Cushioning is needed for one half of a harness belt that carries patients of up to 150 kg by the hips. Both halves use the same piece, one of them turned over.

The finished half belt is 260 mm high, and its outer cloth is 2 mm thick. As worn, the half belt follows half of a rounded rectangle, 390 mm wide and 270 mm deep outside, with 110 mm corners. It starts 8 mm from the middle of the back and ends 60 mm from the middle in front. At the back its corners are rounded to 70 mm, in front to 20 mm. A sewn binding takes the outer 8 mm of every edge.

The piece lies on the cloth's inner side. It must bend round the hip, spread about 740 N, and add little bulk under clothing. Need: 200 a year.

I use one layer of 8 mm foam, cut flat. It bends to the hip when the belt is closed, so it needs no moulded shape, and a simple steel-rule die pays at this number.

The outline is the finished half belt's, set in by 8 mm on every side, so that the foam ends where the binding begins. That makes it 244 mm high. Measured along its middle as worn, it is about 463 mm long: two quarter bends of 163 mm and 136 mm of straight runs. The die must be longer, about 475 mm, because the face on the cloth keeps its length when the belt is closed: its two bends, of 108 mm radius, take 339 mm, and the straight runs 136 mm. The corners become 62 mm at the back and 12 mm in front.

Spread evenly, 740 N over 0.463 x 0.244 m is about 6.5 kPa, but that is shear along the foam, as the harness pulls upward. If friction alone holds the belt, at a coefficient of about 0.5, it must press on the hip with twice as much, about 13 kPa, so the foam has to be a firm grade that this doesn't squeeze flat. The real pressure will peak over the hip bones, so comfort has to be tried on people.

The foam is bonded to the cloth over its whole face, which stops it from creeping or folding inside the belt.

The part in build123d (millimetres):

```python
"""Pelvic pad, drawn bent as worn; it is cut flat, about 475 long."""

import math
from build123d import *

WEB_T = 2
PAD_T = 8
BINDING = 8
PELVIS = (195, 135, 110)
PAD_H = 260
PAD_GAPS, PAD_RS = (8, 60), (70, 20)  # behind and in front
SIDES = (-1, 1)


def polar(r, angle):
    return r * math.cos(math.radians(angle)), r * math.sin(math.radians(angle))


def ribbon(moves, t, start=(0, 0), heading=0, plane=Plane.XY):
    """A strip seen edge-on. A number is a straight run, (angle, radius) a bend to the left, both along its middle."""
    here, left = Vector(start), lambda a: Vector(polar(1, a + 90))
    with BuildSketch(plane) as sketch:
        with BuildLine():
            Line(here + left(heading) * t / 2, here - left(heading) * t / 2)
            for move in moves:
                if isinstance(move, tuple):
                    angle, r = move[0], math.copysign(move[1], move[0])
                    centre = here + left(heading) * r
                    for side in SIDES:
                        ThreePointArc(*[centre - left(heading + angle * k) * (r + side * t / 2) for k in (0, 0.5, 1)])
                    heading += angle
                    here = centre - left(heading) * r
                else:
                    there = here + Vector(polar(move, heading))
                    for side in SIDES:
                        Line(here + left(heading) * side * t / 2, there + left(heading) * side * t / 2)
                    here = there
            Line(here + left(heading) * t / 2, here - left(heading) * t / 2)
        make_face()
    return sketch.sketch


inset = WEB_T
t = PAD_T
hem = BINDING

(w, d, r), gaps = PELVIS, [gap + hem for gap in PAD_GAPS]
bend = (90, r - inset - t / 2)
with BuildPart() as layer:
    extrude(ribbon([w - r - gaps[0], bend, 2 * (d - r), bend, w - r - gaps[1]], t, (gaps[0], inset + t / 2 - d)), amount=PAD_H / 2 - hem, both=True)
    for gap, corner in zip(gaps, PAD_RS):
        fillet([e for e in layer.edges().filter_by(Axis.Y) if abs(e.center().X - gap) < 0.1], corner - hem)

result = layer.part
```
